A damper in a prosthetic knee needs a liner that guides its piston and leads its oil. Heights run up from the shoulder on which it stands.
- Body: 7075, bore 30 mm from 0 to 101, 26 mm below. Oil arrives through 5 mm holes at heights 5 and 14, in two columns 74 degrees apart. One column serves the room under the piston, the other the rod side. A 3 mm dowel at height 2 sets the angle: seen from above, it stands 98 degrees anticlockwise of the rod side's column and 172 of the other, and it reaches in to 12.5 mm from the axis.
- Main piston: 26 mm, lower face moving from 84 to 48, top at most at 97. Its O-ring is fitted from above.
- Accumulator piston: 20 mm, 8 long, moving between -6 and 18, open to the oil below.
- Bulkhead between them: M22 × 1 thread from 23.3 to 27.5, seated on a cone at 21.3, with a 17.6 mm crown up to 43.
- Extension spring: 22 mm outside, standing on the bulkhead at 27.5, round the crown, and pushing the main piston up.
- 95 bar, peaks of 140, for 3 million strides.
- 1,000 a year.

A sliding seal wants a hard, smooth bore, and the fit must survive heat. The sleeve is turned from 7075, the body's own alloy, then ground and hard anodised. At 30.07 mm outside it is 0.07 larger than its seat and is shrunk in.

The oil runs along the outside, where a cutter reaches easily. Two ducts 8 mm wide give 16 mm² each. One ends at a 6 mm port into the room under the piston. The other feeds a waist of 28.4 mm, which carries oil up to four 4 mm ports above the piston. Where the piston's seal slides, the waist's wall is 1.2 mm, and 140 bar gives 14 × 26 / 2.4 = 152 MPa.

Above height 96 the bore opens to 26.8 mm, so the O-ring passes the ports uncut. A 5 mm skirt extends the accumulator's bore below the shoulder. The M22 thread runs out into a relief groove above the sealing cone. A notch at the foot takes the dowel.

The model, in CadQuery:

```python
"""Cylinder sleeve."""

import cadquery as cq

SEAT_D = 30
BORE = 26
SLEEVE_L = 101
SLEEVE_D = SEAT_D + 0.07
SLEEVE_TURN = 225
KEY_TURN = 45
KEY_D = 3
KEY_R = 12.5
KEY_Z = 2
STORE_BORE = 20
STORE_SEAT = 21.3
BULKHEAD_THREAD = 22
BULKHEAD_Z = (23.3, 27.5)
SKIRT_D, SKIRT_L = 23, 5  # the accumulator's bore runs on down into the body's 26 mm bore
THREAD_RELIEF = (BULKHEAD_THREAD + 0.3, STORE_SEAT + 0.5, 2)  # root, lower flank, width
SPRING_WELL, SPRING_WELL_Z = 23, 47
WAIST_D, WAIST_Z, WAIST_PORT = 28.4, (41, 98), 4  # the rod side's oil runs up round the sleeve's waist, and in by four ports
DUCT_W, DUCT_FLOOR, DUCT_START, DUCT_R = 8, 12.8, 3, 3  # oil ducts of 16 mm2, from the body's 5 mm holes
DUCTS, DUCT_PORT, DUCT_PORT_Z = [(0, 35), (90, 45.5)], 6, 31  # way round the sleeve and end: to the lower chamber's port, to the waist
SLEEVE_OUTSIDE = [(SKIRT_D, -SKIRT_L, 0.3), (SKIRT_D, 0), (SLEEVE_D, 0, 0.6), (SLEEVE_D, WAIST_Z[0] - 1), (WAIST_D, WAIST_Z[0]), (WAIST_D, WAIST_Z[1]), (SLEEVE_D, WAIST_Z[1] + 1.2), (SLEEVE_D, SLEEVE_L, 0.3)]
SLEEVE_THREAD_Z = (sum(THREAD_RELIEF[1:]), BULKHEAD_Z[1])
SLEEVE_INSIDE = [(STORE_BORE, -SKIRT_L, 0.4), (STORE_BORE, STORE_SEAT), (BULKHEAD_THREAD - 1, THREAD_RELIEF[1]), THREAD_RELIEF[:2], (THREAD_RELIEF[0], SLEEVE_THREAD_Z[0]),
                 *((BULKHEAD_THREAD, z) for z in SLEEVE_THREAD_Z), (SPRING_WELL, BULKHEAD_Z[1]), (SPRING_WELL, SPRING_WELL_Z, 0.5), (BORE, SPRING_WELL_Z), (BORE, SLEEVE_L - 6.3),
                 (BORE + 0.8, SLEEVE_L - 5.1), (BORE + 0.8, SLEEVE_L, 0.3)]  # the O-rings pass the ports untouched


def expand(outline, closed_outward=False):
    """A turned outline with its chamfers drawn out: (radius, z). Its ends stand on square faces, which run toward the axis on an outside and away from it in a bore."""
    flat = [cq.Vector(p[0] / 2, p[1]) for p in outline]
    face = cq.Vector(1 if closed_outward else -1, 0)
    points = []
    for k, (p, row) in enumerate(zip(flat, outline)):
        if len(row) == 3:
            ways = [(flat[j] - p).normalized() if 0 <= j < len(flat) else face for j in (k - 1, k + 1)]
            points += [((p + way * row[2]).x, (p + way * row[2]).y) for way in ways]
        else:
            points.append((p.x, p.y))
    return points


def turned(outline, bore=False):
    """The solid between the axis and a turned outline."""
    points = expand(outline, bore)
    points = [(0, points[0][1]), *points, (0, points[-1][1])]
    return cq.Workplane("XZ").polyline(points).close().revolve(360, (0, 0, 0), (0, 1, 0))


def duct(turn, end):
    return (
        cq.Workplane("YZ", origin=(DUCT_FLOOR, 0, (DUCT_START + end) / 2))
        .rect(DUCT_W, end - DUCT_START)
        .extrude(3)
        .edges("|X")
        .fillet(DUCT_R)
        .rotate((0, 0, 0), (0, 0, 1), turn)
    )


def key_notch():
    width = KEY_D + 0.2
    return (
        cq.Workplane("YZ", origin=(KEY_R - 0.2, 0, -KEY_Z))
        .slot2D(2 * (2 * KEY_Z + 0.2) + width, width, 90)
        .extrude(4)
        .rotate((0, 0, 0), (0, 0, 1), KEY_TURN - SLEEVE_TURN)
    )


sleeve = turned(SLEEVE_OUTSIDE).cut(turned(SLEEVE_INSIDE, True)).cut(key_notch())
waist_ports = cq.Workplane("YZ", origin=(0, 0, WAIST_Z[1])).circle(WAIST_PORT / 2).extrude(SLEEVE_D, both=True)
for turn, end in DUCTS:
    sleeve = sleeve.cut(duct(turn, end)).cut(waist_ports.rotate((0, 0, 0), (0, 0, 1), turn))
sleeve = sleeve.cut(cq.Workplane("YZ", origin=(DUCT_FLOOR, 0, DUCT_PORT_Z)).circle(DUCT_PORT / 2).extrude(-4))

result = sleeve
```
